- Turning housing of a robot's camera head, outdoors. It must contain a gas explosion, tested at 15 bar.
- Datum: its lower edge and its axis.
- Turret below: spigot 138.88 across, 30 high, with an O-ring groove at 2 to 6; its collar is 150 across. The gap is a flame path.
- Inside, at 30 to 38, a ring 136.8 across is welded in and screwed to the turret.
- Two tilt bosses on opposite sides at 144: 38 spigot, 42 collar seated 71.5 from the axis, welded.
- Screwed cap on the upper edge at 300: M140 x 2, spigot 27 long, O-ring groove 2 to 6 below the edge, M3 lock screw 9.25 below.
- Two lugs are welded inside at 256 to 264; the drives that hang on them need a radius of 67. Cameras outside begin at 99.
- 60 a year.

A round housing bears pressure best, so I start from 304 tube, 150 outside with a 7 mm wall. It matches the turret's collar and leaves a radius of 68 for the drives. At 15 bar the wall sees 1.5 × 68 / 7 = 15 MPa, and about 21 where the M140 thread leaves 5 mm. The cap pulls with 23 kN on 16 mm of thread, which is light work for it.

Spot faces 71.5 from the axis give the tilt bosses a flat seat, so they stand square before welding. The ring has its own bore of 137. Welding pulls the tube out of round, and the flame gap at the turret allows only 0.12, so the 139 fit and the cap's thread are cut after welding.

Both mouths have a tapered lead for their O-rings. The upper one is plain for 11 mm and bored 0.1 over the thread, so the cap's crests pass. An M3 hole takes the lock screw.

The model, in build123d:

```python
"""Column. z is the height above the floor under the robot: the lower edge, the brief's datum, lies at z = 643."""

import math
from build123d import *

LEAD = 0.5  # lead-in chamfer
WELD_GAP = 0.2  # play of a boss in the hole that it is welded into
RELIEF = 4
LAND, MOUTH = 2, (0.8, 2.2)  # a cap's relief stands off its shoulder, and a 20 degree mouth leads the O-ring in
MOUTH_PLAY = 0.1  # a screwed closure's plain mouth is wider than its thread, so that the spigot's crests and lands pass it
SEAL_L = LAND + RELIEF
LOCK_RIB = 1.5
LOCK_W = 3.5
PLAIN_L = SEAL_L + LOCK_RIB + LOCK_W
LOCK_AT = PLAIN_L - LOCK_W / 2
TILT_Z = 787
COLUMN_D, COLUMN_WALL, COLUMN_Z, CAP_THREAD, THREAD_L = 150, 7, (643, 943), 140, 27
THREAD_BORE = 2.1
TURRET_Z = (635, 673, 690)
TURRET_SPIGOT = 139
RING_T = 8
RING_SEAT = 137
BOSS_D = 42
BOSS_SPIGOT, BOSS_SEAT_X = 38, 71.5  # each boss stands on a spot face
DOWN = (Align.CENTER, Align.CENTER, Align.MAX)


def outline(*corners):
    """A face through (x, y) corners. A third number rounds that corner, or chamfers it if negative."""
    points, edges, ends = [Vector(c[:2]) for c in corners], [], []
    for k, (p, corner) in enumerate(zip(points, corners)):
        a, b = (points[k - 1] - p).normalized(), (points[(k + 1) % len(points)] - p).normalized()
        size, half = corner[2] if len(corner) > 2 else 0, math.radians(a.get_angle(b)) / 2
        back = size / math.tan(half) if size > 0 else -size
        ends.append((p + a * back, p + (a + b).normalized() * (size / math.sin(half) - size) if size > 0 else None, p + b * back))
    for (start, middle, end), following in zip(ends, ends[1:] + ends[:1]):
        if middle is not None:
            edges.append(Edge.make_three_point_arc(start, middle, end))
        elif start != end:
            edges.append(Edge.make_line(start, end))
        if end != following[0]:
            edges.append(Edge.make_line(end, following[0]))
    face = Face(Wire(edges))
    return face if face.normal_at().Z > 0 else -face


def section(*corners):
    """Half the section of a round piece about z, from (diameter, z) corners."""
    return Plane.XZ * outline(*[(c[0] / 2, *c[1:]) for c in corners])


def bore(d, depth):
    """A hole down from each place."""
    Cylinder(d / 2, depth, align=DOWN, mode=Mode.SUBTRACT)


def facing(point, way, x=None):
    """A place at point whose z runs along way."""
    return Plane(point, z_dir=way, x_dir=x or ((1, 0, 0) if abs(way[0]) < 0.5 else (0, 1, 0))).location


def lock_hole(outside, thread, z):
    """The set screw's M3 hole through a tube's wall, on its -x side."""
    with Locations(facing((-outside / 2, 0, z), (-1, 0, 0))):
        bore(3, (outside - thread) / 2 + 1)


def lead_in(d, z, inward):
    """Corners of the mouth of a bore d, from its end face at z."""
    return [(d + 2 * MOUTH[0], z), (d, z + inward * MOUTH[1])]


def thread_start(thread, z, inward):
    """Corners where a closure's plain mouth narrows to its thread, which begins at z."""
    return [(thread + MOUTH_PLAY, z - inward * MOUTH_PLAY / 2), (thread, z)]


def closure_mouth(thread, z, inward, plain=PLAIN_L):
    """Corners of the mouth in which a closure's O-ring seals, from its end face at z to its thread."""
    return [*lead_in(thread + MOUTH_PLAY, z, inward), *thread_start(thread, z + inward * plain, inward)]


def column_section(fit=TURRET_SPIGOT):
    """fit is the bore for the turret."""
    (low, high), inside, seat = COLUMN_Z, COLUMN_D - 2 * COLUMN_WALL, TURRET_Z[1]
    end, minor = high - THREAD_L - 3, CAP_THREAD - THREAD_BORE
    return section(*lead_in(fit, low, 1)[::-1], (COLUMN_D, low), (COLUMN_D, high, -LEAD), *closure_mouth(CAP_THREAD, high, -1), (CAP_THREAD, end), (minor, end), (minor, end - 4), (inside, end - 4),
                   (inside, seat + RING_T), (RING_SEAT, seat + RING_T), *[(RING_SEAT, seat), (fit, seat)] * (fit > RING_SEAT))


with BuildPart() as column:
    revolve(column_section(), Axis.Z)
    with Locations(*[facing((s * COLUMN_D / 2, 0, TILT_Z), (s, 0, 0)) for s in (-1, 1)]):
        bore(BOSS_D + WELD_GAP, COLUMN_D / 2 - BOSS_SEAT_X)
        bore(BOSS_SPIGOT + WELD_GAP, COLUMN_D / 2)
    lock_hole(COLUMN_D, CAP_THREAD, COLUMN_Z[1] - LOCK_AT)

result = column.part
```
